This part holds the right end of a chiller's condenser, ties it to the cabinet's base and carries one side of the fan shroud. Datum: x outward from the end of the fins, y forward from the middle tube row, z up from the base.

- Tubes: 24 of 8 mm. Middle row: z = 15.5 to 190.5 in steps of 25. Rows at y = ±21.65: z = 28 to 203 in the same steps.
- The fins reach from y = -32.5 to 32.5. Air must not slip past them on its way to the fan.
- Shroud: front face at y = -56, fixed by M4 at x = 9.5, z = 49.25 and 169.25.
- Base: M4 screws from below at x = 9.5, y = -33 and -11.
- A foot's screw and nut, 8 mm across, stand 2.5 mm above the base at x = 1, y = 11.
- Room: x up to 27, y up to 38, z up to 216.
- Fins and tubes together weigh about 1.2 kg. Moist room air.
- 1,000 a year.

One piece of 1.2 mm galvanised sheet, laser cut and folded, is tube plate, foot and shroud mount together. Its half of the fins and tubes weighs only about 6 N, and zinc is enough against moist air.

The plate reaches from the shroud at y = -56 to y = 36. It therefore closes the side of the 23.5 mm space between shroud and fins, so the fan draws through the fins and not round them. Its 24 holes are 8 mm, and the tubes are expanded into them.

Foot and ear both fold outward by 17 mm, away from the fins. The foot is 40 mm long and has 5.4 mm holes for clinch nuts, so that no loose nut has to be held while the screws go in from below. The ear is 140 mm high, with 4 mm holes for clinch studs that take the shroud.

In front of the foot the lower edge is cut 5 mm high. Without that, the plate would stand on the cabinet foot's nut.

The part in CadQuery (millimetres):

```python
"""Right end plate. The brief's datum lies at (75, 204, 21.5) here; the axes point the same way."""

import cadquery as cq
from math import cos, radians

BOTH = (-1, 1)
FOOT_H = 20
SHEET = 1.2
BASE_T = 1.5
RELIEF = 1.5
CLINCH = {3: (4.2, 6.3, 1.5), 4: (5.4, 7.9, 2)}
FLOOR_Z = FOOT_H + BASE_T
WIDE_LINE = (8, 0.75)
FIN_PITCH = 2
FINS = 75
TIERS = 8
TUBE_PITCH = 25
STAGGER = 30
CONDENSER_Y, LOW_TUBE_Z, SHROUD_Y, PLATE_END_Y = 204, 37, 148, 240
PLATE_LIP, PLATE_FOOT, PLATE_FOOT_Y, EAR_H = 17, 40, 184, 140
PLATE_STUD_X, PLATE_SCREW_Y, EAR_STUD_Z = 84.5, (171, 193), 60
FIN_X, LINE_R, ROW_GAP = FINS * FIN_PITCH / 2, TUBE_PITCH / 2, TUBE_PITCH * cos(radians(STAGGER))
TUBES = [(CONDENSER_Y - (-1) ** tier * row * ROW_GAP, LOW_TUBE_Z + tier * TUBE_PITCH + abs(row) * LINE_R)
         for tier in reversed(range(TIERS)) for row in (-1, 0, 1)]  # as the refrigerant passes them, from the top down
FIN_H = (2 * TIERS + 1) * LINE_R
FAN_Z = (LOW_TUBE_Z + TUBES[0][1]) / 2
PLATE_TOP = FAN_Z + FIN_H / 2 - SHEET
CONDENSER_SCREWS = [(PLATE_STUD_X, y) for y in PLATE_SCREW_Y]
SHROUD_STUDS = [(PLATE_STUD_X, FAN_Z + j * EAR_STUD_Z) for j in BOTH]


def flange(body, plane, length, height, t=SHEET, r=SHEET, relief=RELIEF):
    """Right-angle flange with bend reliefs; the plane's origin is the middle of its outside corner."""
    reach = r + 1.5 * t
    gap = (
        cq.Workplane(plane)
        .moveTo(-reach / 2, t / 2)
        .rect(reach, t)
        .extrude(length / 2 + relief, both=True)
    )
    section = (
        cq.Workplane(plane)
        .moveTo(-reach, 0)
        .lineTo(-r - t, 0)
        .tangentArcPoint((0, r + t), relative=False)
        .lineTo(0, height)
        .lineTo(-t, height)
        .lineTo(-t, r + t)
        .tangentArcPoint((-r - t, t), relative=False)
        .lineTo(-reach, t)
        .close()
        .extrude(length / 2, both=True)
    )
    return body.cut(gap).union(section)


depth = PLATE_END_Y - SHROUD_Y
plate = (
    cq.Workplane("XY", origin=(FIN_X, SHROUD_Y, FLOOR_Z))
    .box(SHEET, depth, PLATE_TOP - FLOOR_Z, centered=False)
)
plate = plate.cut(
    cq.Workplane("XY", origin=(FIN_X, PLATE_FOOT_Y + PLATE_FOOT / 2, FLOOR_Z))
    .box(SHEET, depth, 5, centered=False)
)  # clears the foot's screw

foot_plane = cq.Plane(origin=(FIN_X, PLATE_FOOT_Y, FLOOR_Z), xDir=(0, 0, -1), normal=(0, -1, 0))
ear_plane = cq.Plane(origin=(FIN_X, SHROUD_Y, FAN_Z), xDir=(0, -1, 0), normal=(0, 0, 1))
plate = flange(plate, foot_plane, PLATE_FOOT, PLATE_LIP)
plate = flange(plate, ear_plane, EAR_H, PLATE_LIP)

tube_holes = (
    cq.Workplane("YZ", origin=(FIN_X, 0, 0))
    .pushPoints(TUBES)
    .circle(WIDE_LINE[0] / 2)
    .extrude(SHEET + 1)
)
screw_holes = (
    cq.Workplane("XY", origin=(0, 0, FLOOR_Z))
    .pushPoints(CONDENSER_SCREWS)
    .circle(CLINCH[4][0] / 2)
    .extrude(SHEET + 1)
)
stud_holes = (
    cq.Workplane("XZ", origin=(0, SHROUD_Y, 0))
    .pushPoints(SHROUD_STUDS)
    .circle(4 / 2)
    .extrude(-(SHEET + 1))
)

result = plate.cut(tube_holes).cut(screw_holes).cut(stud_holes)
```
